- Half of a crimping die. Two identical pieces face each other in hand pliers and close hexagons of 8.13, 6.71, 6.48 and 5.38 mm across flats.
- Datum: jaw pivot; the dies meet on y = 0, with the nose toward negative x.
- Each jaw is a pair of 2.5 mm plates, 5.2 mm apart, with ground edges at y = 7.5 from x = -48.5 to about x = -16, and rounded noses that end at x = -50. Between the plates there is room up to y = 20, from x = -48.5 to -17.5.
- An M4 screw crosses the plates at (-33.5, 13) and clamps them together.
- Keep forward of x = -13.
- Force: 6 kN in the largest hexagon, the others in proportion to size. The jaw should see the least moment.
- Under load the jaws spring about 0.08 mm further apart at the nose than at the back.
- The owner changes dies with a screwdriver.
- 100,000 a year.

To keep the moment low, the largest hexagon lies next to the pivot and the smallest at the nose. The corners lie on the parting plane, with 1.8 mm lands between them. The deepest cavity leaves 3.4 mm of steel above it.

Shoulders on the plate edges take the force. The 5.16 mm tongue locates the die sideways and gives the screw something to clamp. Its slot is 4.04 mm along the jaw, to line up the two halves, and 4.6 mm across, so the shoulders can settle. An M4 thread measures 3.84 to 3.98 mm outside, which leaves up to 0.2 mm of play along the jaw, so the owner's screwdriver alone is not enough: a gauge plug must come with the dies, and whoever fits them tightens the screws with the dies shut on it. Small grooves at the tongue's root let the grinding wheel run out.

Lands and cavities fall away by 0.04 mm from nose to back. Two dies give 0.08 mm, which cancels the spring of the jaws.

The piece is investment-cast in 42CrMo4. The casting's tongue is solid, so the slot starts as a drilled hole. Cavities and slot are then broached in one holding, so their spacing repeats; after hardening to about 50 HRC, tongue and lands are ground.

The model, in CadQuery:

```python
"""Die. Half of each hexagon; the casting carries stock on lands and tongue, and in the cavities."""

from math import atan2, cos, degrees, radians, sin
import cadquery as cq


def polar(centre, radius, angle):
    return centre[0] + radius * cos(radians(angle)), centre[1] + radius * sin(radians(angle))


def heading(start, end):
    return degrees(atan2(end[1] - start[1], end[0] - start[0]))


T = 2.5
GAP = 5.2  # between the two plates of a jaw
FACE = GAP / 2 + T
A = (0, 0)  # jaw pivot
FIT = 0.04
HEXAGONS = (8.13, 6.71, 6.48, 5.38)  # coaxial hex crimps of 0.320, 0.264, 0.255 and 0.212 in across flats
DIE_BACK, DIE_LIP, DIE_NOSE, LAND = -13.5, -50.7, -55, 1.8
CAVITY_X = [DIE_BACK - LAND * (i + 1) - (sum(HEXAGONS[:i]) + flats / 2) / cos(radians(30)) for i, flats in enumerate(HEXAGONS)]
LAND_RAKE = 0.04  # lands and hexagons fall away from nose to back: the noses touch first, and the sprung jaws shut parallel
LAND_ANGLE = heading((DIE_NOSE, 0), (DIE_BACK, LAND_RAKE))
CAVITIES = [polar((DIE_NOSE, 0), x - DIE_NOSE, LAND_ANGLE) for x in CAVITY_X]
SEAT_Y = 7.5
DIE = [(DIE_BACK, -1), (DIE_BACK, SEAT_Y, 2.5), (DIE_LIP, SEAT_Y, 1.5), (DIE_LIP, 12.3, 0.4), (DIE_NOSE, 8.7, 1.5), (DIE_NOSE, -1)]
TONGUE_T, TONGUE_FRONT, TONGUE_BACK = GAP - FIT, -48, -19
TONGUE = [(TONGUE_BACK + 1, SEAT_Y - 1), (TONGUE_BACK + 1, SEAT_Y), (TONGUE_BACK, SEAT_Y, 0.6), (TONGUE_BACK, 11.5, 3), (-28, 18, 3), (-39, 18, 3),
          (TONGUE_FRONT, 11.5, 3), (TONGUE_FRONT, SEAT_Y, 0.6), (TONGUE_FRONT - 1, SEAT_Y), (TONGUE_FRONT - 1, SEAT_Y - 1)]
RELIEF_W, RELIEF_DEPTH = 1.5, 0.6  # run-out for grinding the tongue
DIE_SCREW = (-33.5, 13)
DIE_SCREW_D = 4
DIE_SLOT_W, DIE_SLOT_L = DIE_SCREW_D + FIT, 4.6


def prism(corners, half):
    points = [corner[:2] for corner in corners]
    body = cq.Workplane(origin=(0, 0, -half)).polyline(points).close().extrude(2 * half)
    for x, y, radius in (corner for corner in corners if len(corner) == 3):
        body = body.edges(cq.selectors.NearestToPointSelector((x, y, 0))).fillet(radius)
    return body


stock = 0
cavity_stock = 0

part = prism(DIE, FACE)
for centre, flats in zip(CAVITIES, HEXAGONS):
    right, left = (polar(centre, (flats / 2 - cavity_stock) / cos(radians(30)), angle) for angle in (60, 120))
    part = part.cut(prism([polar(right, 0.7 * flats, -60), right, left, polar(left, 0.7 * flats, -120)], FACE + 1))

tongue = prism(TONGUE, TONGUE_T / 2 + stock)
if not stock:
    tongue = tongue.cut(
        cq.Workplane(origin=(*DIE_SCREW, -FACE)).slot2D(DIE_SLOT_L, DIE_SLOT_W, 90).extrude(2 * FACE)
    )
part = part.union(tongue)

relief = (
    cq.Workplane("YZ", origin=(TONGUE_FRONT - 1, 0, 0))
    .pushPoints([(SEAT_Y + RELIEF_W / 2, side * (TONGUE_T / 2 - RELIEF_DEPTH + 1)) for side in (1, -1)])
    .rect(RELIEF_W, 2)
    .extrude(TONGUE_BACK - TONGUE_FRONT + 2)
    .edges("|X")
    .fillet(0.55)
)
part = part.cut(relief)

lands = cq.Plane(origin=(DIE_NOSE, -stock, 0), xDir=(0, 0, 1), normal=(*polar(A, 1, LAND_ANGLE + 90), 0))
part = part.cut(cq.Workplane(lands).rect(200, 200).extrude(-20))

result = part
```
